Under each corner of a parts cart, a swivel caster hangs from two parallel steel pipes, 28 mm in diameter with a thin 0.7 mm wall. This part lies across the top of both pipes and draws a lower bar up against them. Take the point midway between the pipe centres as datum: the pipes are at x ±40 mm, and the lower bar has M5 threads, 16 mm deep, at x ±20 mm, with its top face 1 mm below the datum.

Two of these parts hold each caster, 80 mm apart along the pipes. If the wheel jams while someone pushes with 200 N, 190 mm below the pipes, one of them is pulled down with 200 × 190 / 80 = 475 N. The pipe walls must not be dented. The cart runs indoors, and 160 parts are needed a year.

A thin pipe dents under a flat bar, so this one has two round seats of 14 mm radius that hold each pipe over nearly half its circumference. The seat centres lie 1 mm outside the bar's face. Together with the lower bar this leaves a 2 mm gap that never closes, so the screws always squeeze the pipes.

An M5 screw at 4 N m gives about 4 / (0.2 × 0.005) = 4 kN. Two of them far exceed the 475 N pull.

The bar is 6061-T6, 112 x 20 x 24 mm. The height leaves 11 mm of metal behind each seat, because the screws pull 20 mm inboard of the pipes and bend the bar. Seats and 5.5 mm clearance holes are all reached from one side, so sawn flat bar is finished in one milling set-up.

CAD program (build123d, mm):

```python
"""Caster clamp, drawn upside down: z = 0 is its upper face once fitted, and the point midway between the pipe centres is at z = 25."""

from build123d import *

PIPE_D = 28
PIPE_R = PIPE_D / 2
SIDE_X = 480
RAIL_X = 400
CLEAR = {3: 3.4, 4: 4.5, 5: 5.5, 6: 6.6, 8: 9, 10: 11}  # ISO 273 clearance holes
JAW_L = 112
JAW_W = 20
JAW_GAP = 2
CLAMP_T = 24
CLAMP_BOLTS = 40
UP = (Align.CENTER, Align.CENTER, Align.MIN)


def pair(x, y, across=0, along=0):
    return [(x + s * across / 2, y + s * along / 2) for s in (-1, 1)]


def clamp_bolts(y=0):
    return pair(0, y, across=CLAMP_BOLTS)


def jaw(height):
    """A bar across both pipes, with a round seat for each in its top as drawn."""
    with BuildPart() as bar:
        Box(JAW_L, JAW_W, height, align=UP)
        with Locations(*[Location((*p, height + JAW_GAP / 2), (90, 0, 0)) for p in pair(0, 0, across=SIDE_X - RAIL_X)]):
            Cylinder(PIPE_R, JAW_W, mode=Mode.SUBTRACT)
    return bar.part


with BuildPart() as clamp:
    add(jaw(CLAMP_T))
    with Locations(*clamp_bolts()):
        Hole(CLEAR[5] / 2)

result = clamp.part
```
